Design the last wheel of a servo's gear train; it gives the output shaft a third of its pinion's speed.

The pinion has 11 teeth of module 0.5 at 20 degrees, profile shift +0.4, 6.85 mm over the tips. Its axis is 11.0 mm away. At stall the mesh carries 238 N, in either direction, and the shaft takes 1.96 N m.

The shaft offers 20 teeth of module 0.5 (shift +0.2), turned down to 10.63 mm over the tips, as a seat for a press fit. Take the shoulder at the foot of that seat as datum. The seat is 4.4 mm long, and the pinion's teeth run from 0.15 mm below the datum to 4.7 above it. There another wheel begins, which overlaps this one. The case leaves a radius of 8.75 mm about the shaft.

Greased, indoors. 50,000 a year.

A third of the speed from 11 teeth means 33. With a shift of −0.4 against the pinion's +0.4, the centres stay at the standard 11.0 mm. The tips are 17.0 mm across, 0.25 mm inside the case's wall.

The face is 4.4 mm wide: it fills the seat and leaves 0.3 mm under the wheel above. Nominal tooth load is 238 / (4.4 × 0.5) = 108 MPa. A form factor of about 3 puts the root above 300 MPa, so the wheel is 16MnCr5, hobbed and case-hardened.

The hole is broached to the shaft's own tooth form, 10.6 mm over the teeth. The 0.03 mm press holds it in place, and the teeth carry the torque: 1960 / (5 × 20) = 20 N each. About 2.1 mm of rim remains between the hole and the tooth roots. A countersink on one face leads the shaft's teeth in.

The model, in FreeCAD:

```python
"""Output gear.

The origin lies on the face away from the shaft's shoulder, 4.4 mm above the datum, and z points down to the shoulder.
The countersunk face, at z = 4.4, goes onto the shaft first and rests on the shoulder.
"""

import math
import FreeCAD as App
import Part
from FreeCAD import Vector


class Gear:
    def __init__(self, module, teeth, shift, tip, angle=20):
        self.module = module
        self.teeth = teeth
        self.shift = shift
        self.tip = tip
        self.angle = angle


OUTPUT_WHEEL = Gear(0.5, 33, -0.4, 17.0)
HUB_TEETH = Gear(0.5, 20, 0.2, 11.2)
BACKLASH = 0.02  # off each gear's teeth
EDGE = 0.1
OUTPUT_WHEEL_Z = (28.8, 33.2)
HUB_SOCKET = (9.5, 10.6)


def span(faces):
    return faces[1] - faces[0]


def polar(r, angle):
    return Vector(r * math.cos(angle), r * math.sin(angle), 0)


def half_tooth(gear, r):
    """Half the angle that an involute tooth takes up at radius r."""
    pressure, pitch_d = math.radians(gear.angle), gear.module * gear.teeth
    thickness = gear.module * (math.pi / 2 + 2 * gear.shift * math.tan(pressure)) - BACKLASH
    roll = math.acos(min(1.0, pitch_d / 2 * math.cos(pressure) / r))
    return thickness / pitch_d + math.tan(pressure) - pressure - math.tan(roll) + roll


def root_d(gear):
    return gear.module * (gear.teeth - 2.5 + 2 * gear.shift)


def gear_face(gear):
    """The gear's outline, with a tooth on +x and rounded roots."""
    root, tip, pitch = root_d(gear) / 2, gear.tip / 2, 2 * math.pi / gear.teeth
    clear = root + 0.2 * gear.module
    foot = max(clear, gear.module * gear.teeth / 2 * math.cos(math.radians(gear.angle)))
    flank = [(r, half_tooth(gear, r)) for r in (foot, (foot + tip) / 2, tip)]
    wide = flank[0][1]
    outline = []
    for a in (k * pitch for k in range(gear.teeth)):
        if foot > clear:
            outline.append(Part.LineSegment(polar(clear, a - wide), polar(foot, a - wide)))
        outline.append(Part.Arc(*[polar(r, a - half) for r, half in flank]))
        outline.append(Part.Arc(*[polar(tip, a + side * flank[-1][1]) for side in (-1, 0, 1)]))
        outline.append(Part.Arc(*[polar(r, a + half) for r, half in flank[::-1]]))
        if foot > clear:
            outline.append(Part.LineSegment(polar(foot, a + wide), polar(clear, a + wide)))
        outline.append(Part.Arc(polar(clear, a + wide), polar(root, a + pitch / 2), polar(clear, a + pitch - wide)))
    return Part.Face(Part.Wire([curve.toShape() for curve in outline]))


def socket_points(gear, socket, play=0.0):
    """The broached hole that takes this gear's teeth; where they are pressed in, the flanks have no play."""
    inner, outer = socket[0] / 2, socket[1] / 2
    flank = [(r, half_tooth(gear, r) + play / 2 / r) for r in (inner, (inner + outer) / 2, outer)]
    tooth = [(r, -half) for r, half in flank] + [(outer, 0)] + flank[::-1] + [(inner, math.pi / gear.teeth)]
    return [polar(r, 2 * math.pi * k / gear.teeth + a) for k in range(gear.teeth) for r, a in tooth]


def countersink(d):
    """What a 90 degree countersink of that diameter takes away, from z = 0 down."""
    return Part.makeCone(0, d / 2, d / 2, Vector(0, 0, -d / 2))


def socket_mouth(socket):
    """The diameter of the countersink that leads the shaft's teeth into their socket."""
    return socket[1] + EDGE


gear = OUTPUT_WHEEL
width = span(OUTPUT_WHEEL_Z)
mate = HUB_TEETH
socket = HUB_SOCKET

wheel = gear_face(gear).extrude(Vector(0, 0, width))
points = socket_points(mate, socket)
bore = Part.Face(Part.makePolygon(points + points[:1])).extrude(Vector(0, 0, width))
wheel = wheel.cut(bore)
wheel = wheel.cut(countersink(socket_mouth(socket)).translated(Vector(0, 0, width)))

result = wheel
Part.show(result)
```
